What keeps dust and splashes out of the encoder at the back of our motor? That's the piece to design, for IP54 at 0 to 50 °C, 10,000 a year.

It lies between a flat cast face and the flange of a moulded cover. The flange is 72 mm across, and the cover's inside is 50.8. Four feet, 6 mm across on a 62 mm circle at 45 degrees and every quarter turn from there, stand on the cast face and hold the flange exactly 1 mm off it. M3 screws go through the feet. A ring on the casting, 50.2 outside, centres the cover. On one side a rubber tongue fills an 8.6 mm cable slot in the cover and bears on your piece too. Screw recesses in the casting begin at 37 mm radius. The moulded flange is a little wavy and can't take much force.

A wavy plastic flange that can't be pulled down hard asks for something soft. Solid rubber or fibre would bow it between the screws. Closed-cell EPDM foam follows the waves at little force and doesn't soak up water.

The sheet is 1.5 mm thick. The feet stop the flange at 1 mm, so the foam is squeezed by a third, however hard someone turns the screws.

The ring is die-cut to the flange's 72 mm outside and the cover's 50.8 inside, which clears the centring ring by 0.3 mm a side and stays short of the screw recesses. Four holes of 6.4 mm let the feet through. They leave 2.4 mm of foam inside them and 1.8 outside, so the seal runs unbroken past each screw. On the cable's side the ring is full width, which gives the rubber tongue a seat.

CAD program (build123d, mm):

```python
"""Cover gasket. Drawn as free."""

import math
from build123d import *

FOAM_T = 1.5
COVER_FOOT_D = 6
COVER_D = 55.2
COVER_T = 2.2
COVER_FLANGE_D = 72
COVER_CIRCLE = 62


def polar(radius, degrees):
    return radius * math.cos(math.radians(degrees)), radius * math.sin(math.radians(degrees))


QUARTERS = (0, 90, 180, 270)
COVER_SCREWS = [polar(COVER_CIRCLE / 2, 45 + a) for a in QUARTERS]

with BuildPart() as gasket:
    with BuildSketch():
        Circle(COVER_FLANGE_D / 2)
        Circle(COVER_D / 2 - COVER_T, mode=Mode.SUBTRACT)
        with Locations(*COVER_SCREWS):
            Circle(COVER_FOOT_D / 2 + 0.2, mode=Mode.SUBTRACT)
    extrude(amount=FOAM_T)

result = gasket.part
```
